With x from the jaw tip and z from the tweezers' underside, this arm (200 a year) closes on a 150 mm wafer, 0.675 mm thick, lying with its back at z=5.5 and centre at x=-64.5 against two 3 mm pins at x=10.7, y=±14, which reach z=11; it rests 2 mm above that back plane, may touch only the outer 3 mm, and must pass under a second wafer at z=10.26. Its tail is clamped on a land at z=9, x=118 to 150, 18 wide, by a flush 90° countersunk M5 screw, head 9.2 across, at x=134, and located by two lugs 6.98 wide and 2 high at x=121 and 141, with rinse water running past them to a drain at x=145.5. Fingers press at x=50 with up to 30 N, 4 N of which must lower x=8 by 0.66 mm, in solvents and dilute acids up to 140 °C.

Only the outer 3 mm of the wafer may be touched, so the jaw bears on a raised band that follows the rim, 2.2 to 2.8 mm in. The rest of the jaw is 0.3 mm higher. Its ears end 1 mm inside the rim and sink in front of the pins.

The nose slopes down at 9°, which puts its top at z=10.19 over the rim, just under the second wafer.

I mill the arm from annealed PEEK, which resists the liquids and keeps most of its stiffness at 140 °C, but no hotter: it softens from its glass transition at 143 °C. Solid, it would move 0.55 mm under 4 N. A 27 × 11 mm window leaves two 3.5 mm rails and gives more than 1 mm.

A groove 7 wide and 3 deep takes the lugs by their flanks, 1 mm clear of its roof. It runs from the window past the drain to x=148, so water gets through. It leaves only 1.25 mm of hole wall below the countersink, so the screw must be driven gently.

The model, in CadQuery:

```python
"""Upper arm."""

from math import cos, radians, sin, tan
import cadquery as cq

LENGTH = 150
WIDTH = 18
ARM_T = 6.5
SLIT = 2.5
SEAM_Z = ARM_T + SLIT
HEIGHT = SEAM_Z + ARM_T
WINDOW_X, WINDOW_L, WINDOW_W, WINDOW_R = 102.5, 27, 11, 4  # the rails beside the window do most of the bending
TAIL_R = 3.5
OUTER_R = 1.5
GROOVE_END, GROOVE_W, GROOVE_H, GROOVE_R = 148, 7, 3, 3  # open to the slit and the window
KEY_LEAD = 0.3
WAFER_R = 75
WAFER_X = -64.5
JAW_W, JAW_X, FLARE_X, TIP_R, NECK_R, RAMP_R = 37, 12, 27, 2, 3, 8
LAND_Z = 5.5
OPENING = 2
GRIP_Z = LAND_Z + OPENING
LEAD_ANGLE = 15  # of every slope that the wafer's rim slides over
HOLLOW_R, EAR_R, NECK_W = WAFER_R - 9, WAFER_R - 1, 23
NOSE_X, NOSE_ANGLE, NOSE_R, THROAT_X = 44, 9, 120, 23
BAND_R, BAND_W, BAND_ANGLE = WAFER_R - 2.5, 2.8, 24  # a raised band, sloped all round, bears within 3 of the rim
RELIEF, MOUTH = 0.3, 1  # the rest of the jaw stands clear of the wafer, and its front is chamfered
BAND_TILT = 0.3  # the angle between the jaws at a holding pinch, so that the band lies flat on the wafer
EAR_Z, GRIP_X = GRIP_Z + RELIEF, WAFER_X + BAND_R
SCREW_X = 134
SCREW_D = 5
HEAD_H = 2.5
CLEAR_D = 5.5
SINK_D = SCREW_D + 2 * HEAD_H  # the head ends flush


def round_corners(plan, *radii):
    """One radius for each pair of corners, from the jaw to the tail."""
    for pair in reversed(range(len(radii))):
        plan.vertices(f">>X[{pair}]").fillet(radii[pair]).reset()


def upper_outline():
    half = [(JAW_X / 2, -NECK_W / 2), (FLARE_X, -WIDTH / 2), (LENGTH, -WIDTH / 2)]
    plan = (
        cq.Sketch()
        .push([cq.Location((WAFER_X, 0, 0), (0, 0, 1), 180)])
        .circle(EAR_R)
        .circle(HOLLOW_R, mode="s")
        .reset()
        .rect(2 * JAW_X, JAW_W, mode="i")
        .polygon([*half, *[(x, -y) for x, y in reversed(half)], half[0]])
        .clean()
    )
    round_corners(plan, TIP_R, TIP_R, NECK_R, NOSE_R, TAIL_R)
    return plan


def nose_side():
    return (
        cq.Workplane("XZ", origin=(0, JAW_W, 0))
        .polyline([(-1, 0), (LENGTH, 0), (LENGTH, HEIGHT), (NOSE_X, HEIGHT),
                   (-1, HEIGHT - (NOSE_X + 1) * tan(radians(NOSE_ANGLE)))])
        .close()
        .extrude(2 * JAW_W)
        .edges("|Y").edges(">>X[1]")
        .fillet(NOSE_R)
    )


def throat_side():
    return (
        cq.Workplane("XZ", origin=(0, JAW_W, 0))
        .polyline([(-1, EAR_Z), (JAW_X, EAR_Z), (THROAT_X, SEAM_Z), (LENGTH + 1, SEAM_Z),
                   (LENGTH + 1, HEIGHT + 1), (-1, HEIGHT + 1)])
        .close()
        .extrude(2 * JAW_W)
        .edges("|Y").edges(cq.selectors.BoxSelector((0, -1, 0), (THROAT_X + 1, 1, HEIGHT)))
        .fillet(RAMP_R)
    )


def window():
    return (
        cq.Workplane("XY", origin=(WINDOW_X, 0, 0))
        .rect(WINDOW_L, WINDOW_W)
        .extrude(HEIGHT)
        .edges("|Z")
        .fillet(WINDOW_R)
    )


def groove():
    return (
        cq.Workplane("XY", origin=((WINDOW_X + GROOVE_END) / 2, 0, SEAM_Z))
        .rect(GROOVE_END - WINDOW_X, GROOVE_W)
        .extrude(GROOVE_H)
        .edges("|Z")
        .fillet(GROOVE_R)
    )


def band(z, width=BAND_W):
    """The outline of the band at a height: an arc-shaped slot round the wafer's centre."""
    a = radians(BAND_ANGLE / 2)
    inner, outer = BAND_R - width / 2, BAND_R + width / 2
    tip_x = BAND_R * cos(a) - width / 2 * sin(a)
    tip_y = BAND_R * sin(a) + width / 2 * cos(a)
    return (
        cq.Workplane("XY", origin=(WAFER_X, 0, z))
        .moveTo(inner * cos(a), -inner * sin(a))
        .threePointArc((inner, 0), (inner * cos(a), inner * sin(a)))
        .threePointArc((tip_x, tip_y), (outer * cos(a), outer * sin(a)))
        .threePointArc((outer, 0), (outer * cos(a), -outer * sin(a)))
        .threePointArc((tip_x, -tip_y), (inner * cos(a), -inner * sin(a)))
        .close()
        .val()
    )


# the arm from its side view and plan, its upper edges rounded
arm = (
    nose_side()
    .intersect(cq.Workplane("XY").placeSketch(upper_outline()).extrude(HEIGHT).cut(window()))
    .faces().filter(lambda f: f.normalAt().z > 0.9)
    .edges()
    # without the two lines across the arm where the nose's slope blends into the top
    .filter(lambda e: abs(e.Center().y) > 1 or not FLARE_X < e.Center().x < WINDOW_X - WINDOW_L)
    .fillet(OUTER_R)
    .intersect(throat_side())
)

band_h = RELIEF + 0.02
raised_band = cq.Solid.makeLoft(
    [band(EAR_Z), band(EAR_Z - band_h, BAND_W - 2 * band_h / tan(radians(LEAD_ANGLE)))], True
)
below_grip = (
    cq.Workplane("XY", origin=(GRIP_X, 0, GRIP_Z))
    .transformed(rotate=(0, BAND_TILT, 0))
    .rect(JAW_W, JAW_W)
    .extrude(-1)
)
mouth = cq.Solid.makeCone(HOLLOW_R + MOUTH, HOLLOW_R, MOUTH * tan(radians(LEAD_ANGLE))).moved(
    cq.Location((WAFER_X, 0, EAR_Z), (0, 0, 1), 180)
)

arm = (
    arm.union(cq.Workplane(obj=raised_band))
    .cut(below_grip)
    .cut(cq.Workplane(obj=mouth))
    .cut(groove())
    .edges(cq.selectors.NearestToPointSelector((GROOVE_END, 0, SEAM_Z)))
    .chamfer(KEY_LEAD)
)

result = (
    arm.copyWorkplane(cq.Workplane("XY", origin=(0, 0, HEIGHT)))
    .pushPoints([(SCREW_X, 0)])
    .cskHole(CLEAR_D, SINK_D, 90)
)
```
